A hardness tester makes its test force by stacking loose weights on an upright 3.95 mm shaft, and this one, the lowest, must add 15 g within 0.15 g. In use it lies on a flange 14 mm across and carries the next weight on its top. When it isn't wanted, a cup rises round it and lifts it off: the cup's bore widens from 23 to 30 mm through a 45° cone, and the parked weight must then hang clear of the shaft. The air is that of a clean, dry lab, and the yearly need is 400.

Brass is dense, cuts cleanly and needs no coating that would change its mass. The weight is a plain turned disc, 28 mm across, which leaves 1 mm all round in the cup's 30 mm bore.

Its lower edge has a 1 mm chamfer at 45°, the same angle as the cup's ledge. As the cup lifts it, the two cones centre it. The 4.4 mm bore then stands about 0.2 mm off the shaft on every side.

Thickness sets the mass. At 8.5 g/cm³, 3.01 mm gives 15 g after bore and chamfer. An error of 0.01 mm is 0.05 g, so 0.03 mm in facing would use up the allowed 0.15 g by itself. But 0.05 mm on the diameter is another 0.06 g, and 0.5% in the brass's density 0.08 g. Each weight is therefore left slightly thick, weighed, and faced down to 15 g within 0.15 g.

The model, in OpenSCAD:

```openscad
// Weight for 25 gf. Its cone centres it in the cup, clear of the shaft, while it is parked.

$fn = 96;

BRASS = 0.0085;  // g/mm3
WEIGHT_GRAMS = [15, 25, 50, 100, 100, 200, 500];  // on 10 gf of shaft: 25, 50, 100, 200, 300, 500 and 1000 gf
WEIGHT_D = [for (i = [0:6]) 28 + 7 * i];
WEIGHT_BORE = 4.4;
WEIGHT_CONE = 1;
WEIGHT_T = [
    for (i = [0:6])
        let (
            d = WEIGHT_D[i],
            volume = WEIGHT_GRAMS[i] / BRASS + PI * (d - 2 * WEIGHT_CONE / 3) * pow(WEIGHT_CONE, 2) / 2,
            area = PI / 4 * (pow(d, 2) - pow(WEIGHT_BORE, 2))
        )
        round(100 * volume / area) / 100
];

k = 0;

r = WEIGHT_D[k] / 2;
bore = WEIGHT_BORE / 2;

// A profile of (r, z) corners, revolved about z.
module turned(profile) {
    rotate_extrude() polygon(profile);
}

turned([
    [bore, 0],
    [r - WEIGHT_CONE, 0],
    [r, WEIGHT_CONE],
    [r, WEIGHT_T[k]],
    [bore, WEIGHT_T[k]]
]);
```
